- Carries one guide roller on the flat steel side of a forklift's moving mast or carriage. Eight per truck, 1,600 a year.
- Datum: that flat face, z = 0, with the roller's axis square to it.
- Roller: a sealed bearing with a 35 bore. Its inner ring lies from z = 5 to 27; its outer ring, from 64 to 89.4 diameter, starts at z = 3 and must turn freely.
- Load: 16 kN radial, at z = 18, either way.
- A plastic side-thrust pad plugs into the free end by a shank of 22 diameter, 12 long. Shims of 0 to 1.5 under its head set the play.
- The roller is never loaded off its seat; indoor use, lightly greased.

With 1,600 a year and a shape that is round throughout, this is a bar-lathe part.

The foot is a flange, 48 across and 5 thick. It seats the inner ring at the right height, gives a long ring of weld, and stays within the 64 mm where the outer ring begins. The journal is 35.03, a light press in the roller, and ends level with the inner ring at 27.

Bending is worst at the shoulder: 16 kN × 13 mm on a solid 35 mm section is about 49 MPa. S355 carries that and welds without preheating, which a hardened pin would not.

The free end is bored 22 by 12 deep for the pad. With every shim removed, the shank just reaches the bottom. The bore stops 10 mm short of the shoulder, so the highly bent section stays solid.

The part in OpenSCAD (millimetres):

```openscad
// Mast stub.

$fn = 96;

ROLLER_BORE = 35;
STUB_SHOULDER = 5;
STUB_L = 27;
THRUST_SHANK = [22, 12];

r = ROLLER_BORE / 2 + 0.015;
bore = THRUST_SHANK[0] / 2;
floor_z = STUB_L - THRUST_SHANK[1];

// Half section (radius, z), round about z.
rotate_extrude()
    polygon([
        [0, 0],
        [24, 0],
        [24, STUB_SHOULDER],
        [r, STUB_SHOULDER],
        [r, STUB_L - 1],
        [r - 1, STUB_L],
        [bore + 0.5, STUB_L],
        [bore, STUB_L - 0.5],
        [bore, floor_z],
        [0, floor_z]
    ]);
```
